In a robot joint this plate clamps the gear to the housing and carries the motor shaft's rear bearing.

- Datum: the housing's shoulder, z = 0, with the motor at +z. The housing's bore for the motor is 85 mm; the motor's coils start at z = 3.
- The gear's brim, 110 mm outside, lies against the plate at z = -4.7. It has a centring bore of 94 mm, 2.9 mm deep, and inside it a flexing cup of 62 mm bore.
- Twelve holes on a 102 mm circle: eleven M4 screws pass from the gear into the housing, and wires use the last.
- Bearing 30 × 47 × 9 from z = -12 to -3, with a wave washer above it, 2 mm high at 130 N.
- The shaft is 30 mm across at the bearing and no thicker above it.
- Gear torque: 150 Nm at peak, 280 Nm if the brake slips.
- 9,000 a year.

Gear and bearing must share one axis, or the gear runs rough. The gear's spigot and the bearing's seat both open toward the gear, so a lathe cuts them in one set-up. The spigot has 0.02 mm of play on diameter, while the one in the motor's bore may have 0.1 mm.

The bearing sits in a boss 56 mm across, inside the gear's 62 mm cup, with a wall of 4.5 mm. It is bonded in, and a 3 mm web above it backs the wave washer. The motor-side spigot ends at z = 2, 1 mm short of the coils.

Torque passes by friction under the screws: 11 × 4 kN × 0.15 × 51 mm = 337 Nm, above the 280 Nm of a slipping brake. The clamped flange is 4.7 mm thick. All twelve holes are alike at 4.5 mm. The plate is round throughout, so 6061-T6 turned and drilled needs no special tool.

The part in CadQuery (millimetres):

```python
"""Large end plate. The housing's shoulder, the brief's z = 0, lies at z = -24 here; the motor is at +z in both."""

import cadquery as cq

SLIP = 0.05
CENTRED = 0.01
BOND = 0.02
LEAD_IN = 0.5
CLEAR = {2: 2.4, 3: 3.4, 4: 4.5, 5: 5.5, 6: 6.6}

gear_r = 55
brim, shoulder = -28.7, -24
spigot_height = 2
bolt_r, bolt, holes = 51, (4, 35), 12
rear, rear_z = (30, 47, 9), -36
boss_r, preload_r = 28, 19.5
stator_r = 42.5
PRELOAD, LEAD_HOLE = 2, -15  # height of the bearings' wave washer; the one hole of the gear's circle that takes a lead and no screw
brim_r = bolt_r - bolt[0]

EDGE = 0.3  # chamfer of the spigot and the brim
ROUND = 1  # fillet at the foot of the boss


def end_plate_profile():
    """One spigot centres it in the stator's bore; the other, turned in one set-up with the bearing's seat, centres the gear by the flexspline's brim."""
    seat, top, pilot, spigot = rear[1] / 2 + BOND, rear_z + rear[2] + PRELOAD, stator_r - SLIP, brim_r - CENTRED
    bottom, step, face = rear_z - 0.5, brim - spigot_height, shoulder + 2
    return (
        cq.Workplane("XZ")
        .moveTo(seat + LEAD_IN, bottom)
        .lineTo(boss_r - LEAD_IN, bottom)
        .lineTo(boss_r, bottom + LEAD_IN)
        .lineTo(boss_r, step - ROUND)
        .tangentArcPoint((ROUND, ROUND))
        .lineTo(spigot - EDGE, step)
        .lineTo(spigot, step + EDGE)
        .lineTo(spigot, brim)
        .lineTo(gear_r - EDGE, brim)
        .lineTo(gear_r, brim + EDGE)
        .lineTo(gear_r, shoulder - LEAD_IN)
        .lineTo(gear_r - LEAD_IN, shoulder)
        .lineTo(pilot, shoulder)
        .lineTo(pilot, face - LEAD_IN)
        .lineTo(pilot - LEAD_IN, face)
        .lineTo(preload_r, face)
        .lineTo(preload_r, top)
        .lineTo(seat, top)
        .lineTo(seat, bottom + LEAD_IN)
        .close()
    )


plate = end_plate_profile().revolve(360, (0, 0, 0), (0, 1, 0))
plate = (
    plate.faces(">Z")
    .workplane(origin=(0, 0, 0))
    .polarArray(bolt_r, LEAD_HOLE, 360, holes)
    .hole(CLEAR[bolt[0]])
)

result = plate
```
